- Soft jacket for the hard battery case in the middle of a drone. It takes the knocks in a crash or in a bag.
- It must cover the case's two long sides and its closed end. The other end stays open, for the battery.
- A foam door, 41 mm wide and 4 mm thick, lies on the case's open end.
- Case: 83 x 42 mm in plan, 32.5 mm high, closed end's corners 5.5 mm radius. Datum: its underside, centre.
- Two beams, as wide as the case, stand 5 mm below it at x = ±30.
- A computer lies 4 mm above the case's top.
- Circuit modules under the case reach up to 15 mm below the datum. A switch lever stands 26.4 mm from the centreline on one side.
- A band of tape, 19 mm wide, passes under the case at x = 0 and up both sides.
- One needed; lightest wins.

Only softness and low weight count here, so it's foam, routed from a knife-cut block for this single piece.

The wall is 4 mm. At the open end the sides run on 4 mm past the case, to cover the door's edges, and thin out there in the rounded corners. The outline is thus 91 x 50 mm with 6 mm corners. That leaves 1.4 mm to the switch lever. The inside follows the case and is open at one end, so the jacket slides on from the closed end, past the beams.

It is 42 mm high: level with the case's top, and 9.5 mm below its underside. The skirt thus covers the beams and still stays more than 5 mm above the modules.

In the middle the skirt is cut away in an arch, 56 mm wide at the bottom. Its flat top is about 19 mm wide and level with the case's underside, so the tape runs straight across case and foam.

CAD program (OpenSCAD, mm):

```openscad
// Battery block.
//
// Heights are above the floor that the drone stands on: the case's underside, the brief's datum, is at z = DECK_Z (101.5). The closed end is at -X.

$fn = 96;
eps = 0.01;

PLATE = 2;  // thickness of the frame's top plate, below the case
ARM_TOP = 64.5;
HUB_TOP = ARM_TOP + PLATE;
DECK_POST_H = 30;
BEAM_H = 5;
DECK_Z = HUB_TOP + DECK_POST_H + BEAM_H;
BLOCK_L = 91;
BLOCK_W = 50;
BLOCK_Z = 92;
BLOCK_TOP = 134;
BLOCK_R = 6;
ARCH_X = [11, 28];  // half widths at the top and at the foot
FOAM_T = 4;
CASE_L = BLOCK_L - 2 * FOAM_T;
CASE_W = BLOCK_W - 2 * FOAM_T;
CASE_R = 5.5;

// The battery case seen from above: closed and rounded at -X, square at x = reach.
module bay(reach) {
    hull() {
        for (side = [-1, 1])
            translate([-CASE_L / 2 + CASE_R, side * (CASE_W / 2 - CASE_R)])
                circle(CASE_R);
        translate([0, -CASE_W / 2])
            square([reach, CASE_W]);
    }
}

// The opening under the block, with its top corners rounded.
module arch() {
    rise = DECK_Z - BLOCK_Z;
    run = ARCH_X[1] - ARCH_X[0];
    slope = atan2(rise, run);
    foot = ARCH_X[1] + eps * run / rise;
    arc_x = ARCH_X[0] - BLOCK_R * tan(slope / 2);
    steps = 8;
    arc = [for (i = [0:steps]) let (a = slope * i / steps)
        [arc_x + BLOCK_R * sin(a), DECK_Z - BLOCK_R + BLOCK_R * cos(a)]];

    polygon(concat(
        [[-foot, BLOCK_Z - eps], [foot, BLOCK_Z - eps]],
        [for (i = [steps:-1:0]) arc[i]],
        [for (p = arc) [-p[0], p[1]]]
    ));
}

difference() {
    translate([0, 0, BLOCK_Z])
        linear_extrude(BLOCK_TOP - BLOCK_Z)
            difference() {
                offset(r = BLOCK_R)
                    square([BLOCK_L - 2 * BLOCK_R, BLOCK_W - 2 * BLOCK_R], center = true);
                bay(BLOCK_L);
            }
    rotate([90, 0, 0])
        linear_extrude(2 * BLOCK_W, center = true)
            arch();
}
```
